On top of a robot's moving head, one panel carries the user's connections and the covers. From the elbow axis (x outward) it rests on four posts with M5 threads at x 46 and 183, y ±39, and takes an M32 hose fitting at the axis, a 12 mm lamp and button at y −28, x 68 and 94, a D-sub socket at x 140 with its length along y and screws 33.3 mm apart, and air unions of M14, M12 and M14 at x 162, y 23, 0 and −23. M3 screws hold the covers at x 28, y ±35, at x 183, y ±20 and at x −30.5, and an M4 cable saddle hangs at x 64; the cover's flat underside ends 35.5 mm behind the axis, and aside at 44.2 mm at x 40, 45.4 at x 50 and 46.5 at x 191. The hose may push with 100 N, and the panel must be earthed through its posts; 500 a year.

Nearly everything here is a hole in the right place, which suits a flat laser-cut blank. S235 is stiff, cheap and easy to tap, and zinc plating without paint keeps it conductive, so the posts earth it.

The sheet is 3 mm thick. That gives the M3 cover screws a thread as long as their diameter, so no nuts are needed under the covers. It also carries the hose, whose fitting hangs 46 mm behind the nearest posts: 100 N there bends the panel by about 0.3 mm.

The outline follows the cover's flat underside: a 35 mm radius round the elbow axis, straight flanks that widen to 90 mm at x 50, then 90 mm wide up to x 191. So the covers rest on it without meeting their rounded inner edges. With the full width already at x 40, its two corners would reach 0.8 mm past the flat and lift the cover there by about 0.05 mm; at x 50 they stay 0.4 mm inside it. The holes for the posts at x 46 keep 2.4 mm of sheet beside them.

Lamp and button have 12.2 mm holes, the hose fitting 32.4 mm, and all are held by nuts from below.

The model, in CadQuery:

```python
"""User panel."""

import math
import cadquery as cq

CLEAR = {3: 3.4, 4: 4.5, 5: 5.5, 6: 6.6, 8: 9, 10: 11}  # ISO 273 medium
PANEL_T = 3
COVER_SCREWS = [(x, s * y) for x, y in ((28, 35), (183, 20)) for s in (1, -1)]
REAR_COVER_SCREW = (-30.5, 0)
POSTS = [(x, s * 39) for x in (46, 183) for s in (1, -1)]
FITTING_THREAD = 32
SADDLE_X = 64
PANEL_REAR_R, PANEL_HALF, PANEL_FRONT, PANEL_CORNER = 35, 45, 191, 6
LAMP_AT, BUTTON_AT, HEAD_DSUB_AT = (68, -28), (94, -28), (140, 0)
PANEL_SHOULDER_X, PANEL_HOLE = 50, 12.2  # further back the cover's flat underside is too narrow for the full width
HEAD_AIR = ((162, 23), (162, 0), (162, -23))
AIR_TUBES = (6, 4, 6)
AIR_THREAD = {4: 12, 6: 14}
DSUB_CUTOUT = (27.5, 11)
DSUB_PITCH = 33.3


def polar(radius, degrees, centre=(0, 0)):
    return centre[0] + radius * math.cos(math.radians(degrees)), centre[1] + radius * math.sin(math.radians(degrees))


def circle_of(pcd, count, first=0, centre=(0, 0)):
    return [polar(pcd / 2, first + k * 360 / count, centre) for k in range(count)]


def dsub_screws(at, angle):
    return circle_of(DSUB_PITCH, 2, angle, at)


def user_ports(dsub_at, dsub_angle, air):
    """The openings for the D-sub and the air unions."""
    ports = (
        cq.Workplane("XY")
        .rect(*DSUB_CUTOUT)
        .extrude(PANEL_T)
        .edges("|Z")
        .fillet(2)
        .rotate((0, 0, 0), (0, 0, 1), dsub_angle)
        .translate((*dsub_at, 0))
    )
    for spot, tube in zip(air, AIR_TUBES):
        ports = ports.union(cq.Workplane("XY").moveTo(*spot).circle(AIR_THREAD[tube] / 2 + 0.15).extrude(PANEL_T))
    return ports


lean = math.degrees(math.atan2(PANEL_HALF, PANEL_SHOULDER_X) + math.acos(PANEL_REAR_R / math.hypot(PANEL_SHOULDER_X, PANEL_HALF)))

panel = (
    cq.Workplane("XY")
    .moveTo(*polar(PANEL_REAR_R, lean))
    .threePointArc((-PANEL_REAR_R, 0), polar(PANEL_REAR_R, -lean))
    .lineTo(PANEL_SHOULDER_X, -PANEL_HALF)
    .lineTo(PANEL_FRONT, -PANEL_HALF)
    .lineTo(PANEL_FRONT, PANEL_HALF)
    .lineTo(PANEL_SHOULDER_X, PANEL_HALF)
    .close()
    .extrude(PANEL_T)
    .edges("|Z")
    .filter(lambda e: e.Center().x > 0)
    .fillet(PANEL_CORNER)
)

panel = (
    panel.faces(">Z")
    .workplane(origin=(0, 0, 0))
    .pushPoints([(0, 0)])
    .hole(FITTING_THREAD + 0.4)
    .pushPoints(POSTS)
    .hole(CLEAR[5])
    .pushPoints([LAMP_AT, BUTTON_AT])
    .hole(PANEL_HOLE)
    .pushPoints([*dsub_screws(HEAD_DSUB_AT, 90), *COVER_SCREWS, REAR_COVER_SCREW])
    .hole(3)
    .pushPoints([(SADDLE_X, 0)])
    .hole(4)
    .cut(user_ports(HEAD_DSUB_AT, 90, HEAD_AIR))
)

result = panel
```
